A spring-driven disc throws the blades of a 400 A switch open and shut by striking a 10 mm pin on this part, which turns on a 9.9 mm post and swings the blades' insulating crossbar through 33 degrees. With the post as datum, x toward the jaws, y up and the switch ON, the crossbar is 25 mm square and centred at (55, -20), and the struck pin is at (-69, -79); OFF lies 33 degrees clockwise. Fixed polyurethane buffers of 40 mm diameter, centred at (62, 32) and (-89, 20), must end the ON and OFF strokes, and a cam of 56 mm radius turns in the same plane about (-105, -140). The blades hinge on bolts of their own, which may not line up exactly with the post; expect about 21 Nm and blows of up to 6 J, both estimates, indoors, for 1,000 switches a year.

Everything this part touches can be reached in one plane, so it is a flat plate, laser cut from 5 mm S355 and zinc plated. The steel is chosen for the repeated blows. Holes for post and pin are reamed to 10 mm.

The pin sits 105 mm from the post, so 21 Nm takes only 21 / 0.105 = 200 N square to the arm. The arm ends 116 mm out, which leaves about 2.5 mm to the cam.

The crossbar's window is 25.4 mm high but 27 mm long. The close fit across drives the bar. The extra length lets it shift by 1 mm either way, because otherwise a small error between post and blade hinges would make the crank bind.

Two straight edges meet the buffers. The top edge, 12 mm above the post, lands 62 mm out at ON. The arm's outer edge lands about 80 mm along the arm at OFF. The plate fills the triangle between window, post and pin, and its outer corners have a 10 mm radius.

The part in build123d (millimetres):

```python
"""Crank."""

from math import atan2, degrees
from build123d import *

def polar(radius, angle):
    return Vector(radius, 0).rotate(Axis.Z, angle)


def bearing(v):
    return degrees(atan2(v.Y, v.X))


T = 2
TOP = 475
CEILING = TOP - T
BAR_T = 6.35
CLIP_HIGH = 48
STAND = 42
BASE_Z = CEILING - STAND
PIVOT = Vector(235, BASE_Z - BAR_T - CLIP_HIGH)
CROSSBAR = Vector(55, -20)
SQUARE = 25
HUB = Vector(130, 237)
CAM_T = 5
PIN_D = 10
CRANK_ARM, CRANK_EAR, CRANK_BACK = bearing(HUB - PIVOT) - 4, 24, 12  # the disc has most leverage while the blades are in the jaws
CRANK_PIN = polar(105, CRANK_ARM)


def outline(points, radius=0):
    with BuildSketch() as sketch:
        with BuildLine():
            Polyline(*points, close=True)
        make_face()
        if radius:
            fillet(sketch.vertices(), radius)
    face = sketch.face()
    return face if face.normal_at().Z > 0 else -face


def holes(plane, points, d, depth=1200):
    """Holes that reach depth / 2 to each side of the plane."""
    with Locations(*[plane.location * Pos(*p) for p in points]):
        Cylinder(d / 2, depth, mode=Mode.SUBTRACT)


def flat(points, t, radius=0, bores=()):
    """A flat piece, with holes given as (diameter, places)."""
    with BuildPart() as p:
        extrude(outline(points, radius), t)
        for d, places in bores:
            holes(Plane.XY, places, d)
    return p.part


arm = [Vector(u, v).rotate(Axis.Z, CRANK_ARM) for u, v in [(116, 12), (116, -CRANK_EAR), (58, -CRANK_EAR)]]
with BuildPart() as p:
    add(flat([(-12, CRANK_BACK), (80, CRANK_BACK), (80, -44), *arm], CAM_T, 10, [(PIN_D, [(0, 0), CRANK_PIN])]))
    with Locations(CROSSBAR):  # long, as the blades' hinge bolts may not line up exactly with the crank's post
        Box(SQUARE + 2, SQUARE + 0.4, 3 * CAM_T, mode=Mode.SUBTRACT)

result = p.part
```
